This is the inner link of a robot finger, between knuckle and middle joint, and we need 100 a year. Measure x from the knuckle axis toward the fingertip and z toward the gripping side. The middle joint lies at x 41. At both joints a hub 10.8 to 10.9 mm wide turns on a 2.5 mm pin that is fast in this link. The pin has a head 4 mm across and 0.8 mm high, and under it a 2.55 mm neck that is pressed into one cheek. A screw with a head 3 mm across and 0.5 mm high tightens on its other end. The knuckle moves 85° and the middle joint about 90°.

A servo's rod end, 2.8 mm thick with an eye of 2.4 mm radius, pulls a 2.5 mm pin at (5, 6.9) toward the wrist with up to 312 N. A 2 mm thick coupling bar runs through the link's middle plane, crossing from the back at the knuckle to the gripping side at the middle joint. The gripping face carries a 21 mm pad centred at x 22.2, formed to a 5 mm flat with 5.5 mm corner radii. Neighbouring fingers stand at 19.3 mm pitch. The back must open for assembly.

The hubs, the bar and the rod all need the middle of the link, so it becomes a channel: 11 mm inside, 16 mm outside, with 2.5 mm cheeks. The 16 mm also gives the pad its flat and two corners. I mill it from 6061, because the pins are pressed in and a printed nylon cheek would creep under them.

The gripping face is a 1.8 mm roof that ties the cheeks together. It is cut away at both ends, so that the rod and the next link can enter as the finger folds. Where the outer 5.5 mm radius passes the channel's square corners, the roof thins to 0.74 mm. If the rod's whole pull sheared both corners along their 26 mm, that would be 312 / (2 × 26 × 0.74) = 8 MPa, which 6061 bears easily. The back stays open for a screwed cover.

The rod's pull goes into two lugs inside the channel, 3.1 mm apart, which hold the pin close to the rod end. A 10 mm pin bears on 3.45 mm in each lug: 312 / (2 × 3.45 × 2.5) = 18 MPa. The pin's hole runs straight across both cheeks, so it is reamed in one pass.

CAD program (build123d, mm):

```python
"""Proximal link."""

import math
from collections import namedtuple
from build123d import *

PIN_D = 2
PIVOT_D = 2.5
PRESS = 0.02
PIN_FIT_D = PIN_D - PRESS
PIVOT_FIT_D = PIVOT_D - PRESS
PIVOT_HEAD_D = 4
PIVOT_HEAD_H = 0.8
PIVOT_SEAT_D = 2.52
LOW_HEAD_SEAT = 0.6
SMALL_HEAD_SEAT = 3.3
PITCHES = {1.6: 0.35, 2: 0.4, 2.5: 0.45, 3: 0.5, 4: 0.7}
CLEARANCES = {1.6: 1.8, 2: 2.2, 2.5: 2.7, 3: 3.4, 4: 4.5, 6: 6.6}
FORK_GAP = 3.1
FORK_R = 2.5
Size = namedtuple("Size", "proximal bar pad")
MEDIUM = Size(41, 40.1, 22.2)
CRANK = (5, 6.9)  # a lever of 7 mm when the finger is straight; its pin is reamed across both cheeks
CRANK_FOOT = [(3, 5.4), (5.9, 1.5), (9.7, 1.5), (9.7, 6.1), (7.5, 6.1), (7.5, 6.9)]  # joins the fork's lugs to cheek and roof
LINK_W = 16
CHANNEL_W = 11
LINK_TOP, LINK_BACK, LINK_ROOF, LINK_R, LINK_BACK_R = 7.9, (-6.4, -4.2), 1.8, 5.5, 3
LINK_HEEL, LINK_HEEL_R, LINK_NOSE, WINDOW_X, WINDOW_R = 5.5, 4, 7, 9.5, 4.5
COVER_SCREW = (12.6, 3.6)
COVER_END_SCREW = (-11, -0.6)
Y = Vector(0, 1, 0)
CUT = Mode.SUBTRACT
Bore = namedtuple("Bore", "at along d depth kind blind", defaults=("drill", False))


def across(point, y):
    return (point[0], y, point[1])


def outline(corners, inset=0):
    """A polygon of corners (x, y) or (x, y, radius), moved inward by inset."""
    points = [complex(*c[:2]) for c in corners]
    way = math.copysign(1, sum((a.conjugate() * b).imag for a, b in zip(points, points[1:] + points[:1])))
    inward = [way * 1j * (b - a) / abs(b - a) for a, b in zip(points, points[1:] + points[:1])]
    points = [p + inset * (m + n) / (1 + (m.conjugate() * n).real) for p, m, n in zip(points, inward[-1:] + inward, inward)]
    with BuildSketch(mode=Mode.PRIVATE) as sketch:
        Polygon(*[(p.real, p.imag) for p in points][::int(way)], align=None)
        for p, corner in zip(points, corners):
            if len(corner) > 2:
                fillet(sketch.vertices().sort_by_distance((p.real, p.imag, 0))[0], max(corner[2] - inset, 0.3))
    return sketch.sketch


def section(x, width, back, top, top_r, back_r):
    """A digit's rounded cross-section at x."""
    fit = min(1, (top - back - 0.2) / (top_r + back_r), (width - 0.4) / 2 / max(top_r, back_r))
    half, top_r, back_r = width / 2, top_r * fit, back_r * fit
    return Plane.YZ.offset(x) * outline([(-half, back, back_r), (half, back, back_r), (half, top, top_r), (-half, top, top_r)])


def block(x0, x1, y0, y1, z0, z1):
    return Solid.make_box(abs(x1 - x0), abs(y1 - y0), abs(z1 - z0), Plane((min(x0, x1), min(y0, y1), min(z0, z1))))


def rod(at, along, d, length):
    return Solid.make_cylinder(d / 2, length, Plane(origin=at, z_dir=along))


def pilot(bore):
    """Diameter and full depth of the drill that starts a bore."""
    if bore.kind == "tap":
        return round(bore.d - PITCHES[bore.d], 2), bore.depth + (2 if bore.blind else 4) * PITCHES[bore.d]
    if bore.kind == "ream":
        return round(bore.d - 0.2, 1), bore.depth + (0.6 if bore.blind else 1.2)
    return bore.d, bore.depth


def cutters(bores):
    """What the drills, reamers and taps take away."""
    solids = []
    for b in bores:
        plane = Plane(origin=b.at, z_dir=b.along)
        if b.kind == "countersink":
            solids.append(Solid.make_cone(b.d / 2, 0, b.d / 2, plane))
            if b.depth:
                solids.append(rod(b.at, -b.along, b.d, b.depth))
            continue
        solids.append(rod(b.at, b.along, b.d, b.depth))
        if b.blind:
            d, depth = pilot(b)
            solids += [rod(b.at, b.along, d, depth)] * (d < b.d) + [Solid.make_cone(d / 2, 0, 0.3 * d, plane.offset(depth))]
    return solids


def pivot_bores(point, side):
    """For a pivot pin whose head lies on that side of a link, and its screw on the other."""
    return [pin_bore(point, LINK_W / 2, PIVOT_SEAT_D), Bore(across(point, side * LINK_W / 2), -side * Y, PIVOT_HEAD_D + 0.2, PIVOT_HEAD_H, "counterbore"),
            Bore(across(point, -side * LINK_W / 2), side * Y, SMALL_HEAD_SEAT, LOW_HEAD_SEAT, "counterbore")]


def pin_bore(point, half, d=PIN_FIT_D):
    return Bore(across(point, -half), Y, d, 2 * half, "ream")


def link_back(length, x):
    return LINK_BACK[0] + (LINK_BACK[1] - LINK_BACK[0]) * (x + LINK_HEEL + 1) / (length + LINK_HEEL + LINK_NOSE + 2)


def windows(rear, front):
    """The two openings in a link's gripping face, seen from that side."""
    half = CHANNEL_W / 2
    return [outline([(-20, -half), (rear, -half, WINDOW_R), (rear, half, WINDOW_R), (-20, half)]),
            outline([(front, -half, WINDOW_R), (70, -half), (70, half), (front, half, WINDOW_R)])]


COVER_SCREW_Y = CHANNEL_W / 2 + 0.8


def cover_screws(length):
    """Their places on a proximal link, each with its side."""
    return [(COVER_SCREW, -1), (COVER_SCREW, 1), ((length + COVER_END_SCREW[0], COVER_END_SCREW[1]), 1)]


def cover_bores(screws):
    return [Bore(across(at, s * LINK_W / 2), -s * Y, *size) for at, s in screws for size in ((SMALL_HEAD_SEAT, LINK_W / 2 - COVER_SCREW_Y, "counterbore"), (CLEARANCES[1.6], 3))]


def fork(pin, foot, y=0):
    """Two lugs in a link's channel, for a rod end at y."""
    with BuildPart(mode=Mode.PRIVATE) as lugs:
        with BuildSketch(Plane.XZ):
            add(outline(foot))
            with Locations(pin):
                Circle(FORK_R)
        extrude(amount=CHANNEL_W / 2, both=True)
        add(block(-20, 20, y - FORK_GAP / 2, y + FORK_GAP / 2, -20, 20), mode=CUT)
    return lugs.solids()


def proximal_bores(length):
    return [*pivot_bores((0, 0), 1), *pivot_bores((length, 0), -1), pin_bore(CRANK, LINK_W / 2, PIVOT_FIT_D), *cover_bores(cover_screws(length))]


length = MEDIUM.proximal

gap = FORK_GAP / 2
side = [(-LINK_HEEL, -7, 5), (length + LINK_NOSE - 2.5, -7), (length + LINK_NOSE, 1, 1.5), (length + 0.5, LINK_TOP - 0.7), (length + 0.5, LINK_TOP + 1),
        (WINDOW_X, LINK_TOP + 1), (CRANK[0] - 2, LINK_TOP - 1.5, 8), (-LINK_HEEL, 5, 4.5)]
with BuildPart() as link:
    loft([section(x, LINK_W, link_back(length, x), LINK_TOP, r, LINK_BACK_R)
          for x, r in ((-LINK_HEEL - 1, LINK_HEEL_R), (WINDOW_X + 1, LINK_R), (length + LINK_NOSE + 1, LINK_R))], ruled=True)
    extrude(Plane.XZ * outline(side), amount=LINK_W, both=True, mode=Mode.INTERSECT)
    add(block(-20, 70, -CHANNEL_W / 2, CHANNEL_W / 2, -20, LINK_TOP - LINK_ROOF), mode=CUT)
    for window in [*windows(CRANK[0], length - WINDOW_X), outline([(0, -gap), (WINDOW_X, -gap, 1.5), (WINDOW_X, gap, 1.5), (0, gap)])]:
        extrude(window, amount=20, mode=CUT)
    add(fork(CRANK, CRANK_FOOT))
    add(cutters(proximal_bores(length)), mode=CUT)

result = link.part
```
